In a ball launcher's hopper, 40 mm balls must run down to a feed disc inside a round fence. Between fence and hopper wall is a gutter where balls would stand in a ring and never be served. This part closes it. Datum: ball floor z = 0, machine axis at x = y = 0.
- Fence: top at z = 35, inner radius 65.4 and outer 67 there, with a slot 4.4 wide and 6 deep toward -y.
- Hopper: at z = 88 its inside is a rounded square about 200 across; lower down it is narrower.
- It also holds a 1 mm wire guard by two upright ends, at (75, 63) and (50, 81), entering at z = 73.
- The user lifts it out by hand and can put it back only one way round.
- Carries up to 3 N of balls. Indoors, 12,000 a year.

Balls have to roll inward from every side, so the part is a cone from a round throat of radius 65.6 to a rounded square 199 across at z = 88. It falls at about 59 degrees on the sides and 47 in the corners. The throat starts just outside the fence's inner edge, so there is no lip to stop a ball. The top edge leaves about 0.8 to the hopper's wall, far too little for a ball.

It simply lies on the fence. A collar reaches 14 down the outside to centre it, with 0.2 of play and a flared mouth, and a key 4 wide drops into the slot, so the guard always comes over the right place.

Two posts, 4.4 across, stand in the cone's wall with holes 1.1 wide and 6.5 deep, in which the wire is glued. ABS with a wall of 2.2, measured level, injection moulded, parts at the rim and needs no slides, since collar, cone and holes all run along the axis.

A smooth cone alone couldn't be lifted out properly: no finger gets into the 0.8 behind its top edge, and whoever pulled at the guard instead would bend it. So two upright webs, one for each hand, stand inside the rim toward +x and -x, to pinch between finger and thumb. They are level with the top edge, reach 20 inward and are there 33 high down to the cone. They lie in line with the balls' fall, so the balls run past them, and they too draw along the axis. Draft thins them from 1.8 at the foot to 1.1 at the top, too narrow for a ball to rest on. The foot is nearly as thick as the cone's wall, so a slight sink mark may show on the cone's back, which faces the hopper.

CAD program (CadQuery, mm):

```python
"""Funnel. z = 0 is the deck, the floor that the balls run on. It lies on the fence and closes the gutter between fence and hopper, where the balls would stand in a ring."""

from math import cos, dist, pi, radians, sin, tan
import cadquery as cq

DRAFT = 0.6  # degrees, on ribs, bosses and inner walls
WALL = 2  # wall of the collar
FLARE_ROWS = [(0, 150, 2), (17, 154, 2.05), (34, 160, 2.2), (51, 168, 2.45), (68, 177, 2.8),
              (85, 190, 3.3), (102, 206, 4), (119, 225, 4.8), (136, 247, 5.7), (153, 271, 6.5)]
SPIGOT_R = 67.5
DECK_H = 14
FENCE_H = 35
FUNNEL_ROW, FUNNEL_W, FUNNEL_WALL, FUNNEL_THROAT, FUNNEL_COLLAR = 6, 199, 2.2, 65.6, 14  # it ends at this row of FLARE_ROWS, the hopper's outer shape; the wall is measured level
KEY_W, KEY_H = 4, 5
GRIP_L, GRIP_H, GRIP_T = 20, 36, 1.9  # webs to lift it by: reach inward from the rim, height before the cone trims them, thickness at the bottom
GUARD_D = 1
GUARD_POSTS, GUARD_POST_D, GUARD_SEAT, GUARD_GRIP = [(75, 63), (50, 81)], 4.4, 73, 6.5


def lean(height, angle=DRAFT):
    return abs(height) * tan(radians(angle))


def rib(a, b, z0, z1, thick):
    root = cq.Plane(
        origin=((a[0] + b[0]) / 2, (a[1] + b[1]) / 2, z0),
        xDir=(b[0] - a[0], b[1] - a[1], 0),
        normal=(0, 0, z1 - z0),
    )
    return cq.Workplane(root).rect(dist(a, b), thick).extrude(abs(z1 - z0), taper=DRAFT)


def flare_section(z, width, fullness):
    angles = [pi / 2 + 2 * pi * k / 64 for k in range(64)]
    radii = [width / 2 / (abs(cos(a)) ** fullness + abs(sin(a)) ** fullness) ** (1 / fullness) for a in angles]
    points = [cq.Vector(r * cos(a), r * sin(a), z) for r, a in zip(radii, angles)]
    outline = cq.Edge.makeSpline(points, periodic=True, parameters=list(range(65)))
    return cq.Wire.assembleEdges([outline])


def funnel_cone(out):
    """From the round throat to the hopper's squared wall; out is the distance from the inner face."""
    z, width, full = FLARE_ROWS[FUNNEL_ROW]
    throat = flare_section(FENCE_H, 2 * (FUNNEL_THROAT + out), 2)
    rim = flare_section(z - DECK_H, FUNNEL_W + 2 * (out - FUNNEL_WALL), full)
    return cq.Workplane(obj=cq.Solid.makeLoft([throat, rim], True))


def funnel_collar():
    """Fits over the fence, with a key for its slot."""
    inner, foot = SPIGOT_R - lean(DECK_H + FENCE_H) + 0.2, FENCE_H - FUNNEL_COLLAR
    mouth = inner + lean(FUNNEL_COLLAR)
    collar = (
        cq.Workplane("XZ")
        .polyline([(inner, FENCE_H), (mouth, foot + 1), (mouth + 0.6, foot), (inner + WALL - 0.2, foot),
                   (inner + WALL, FENCE_H + 3), (inner + WALL - 0.5, FENCE_H + 3)])
        .close()
        .revolve(360, (0, 0, 0), (0, 1, 0))
    )
    return collar.union(rib((0, -FUNNEL_THROAT - 0.1), (0, -inner - 0.5), FENCE_H, FENCE_H - KEY_H, KEY_W))


def funnel_grips():
    """Two upright webs to pinch, in line with the balls' fall. They end within the cone's wall."""
    top = FLARE_ROWS[FUNNEL_ROW][0] - DECK_H
    left, right = [
        rib((s * (FUNNEL_W / 2 - FUNNEL_WALL - GRIP_L), 0), (s * FUNNEL_W / 2, 0), top - GRIP_H, top, GRIP_T)
        for s in (-1, 1)
    ]
    return left.union(right).intersect(funnel_cone(FUNNEL_WALL / 2))


def guard_posts():
    return (
        cq.Workplane("XY", origin=(0, 0, GUARD_SEAT - GUARD_GRIP - 1.5))
        .pushPoints(GUARD_POSTS)
        .circle(GUARD_POST_D / 2)
        .extrude(GUARD_GRIP + 1.5)
    )


funnel = (
    funnel_cone(FUNNEL_WALL)
    .union(funnel_collar())
    .cut(funnel_cone(0))
    .union(funnel_grips())
    .union(guard_posts())
)

result = (
    funnel.copyWorkplane(cq.Workplane("XY", origin=(0, 0, GUARD_SEAT)))
    .pushPoints(GUARD_POSTS)
    .cskHole(GUARD_D + 0.1, GUARD_D + 0.7, 90, depth=GUARD_GRIP)
)
```
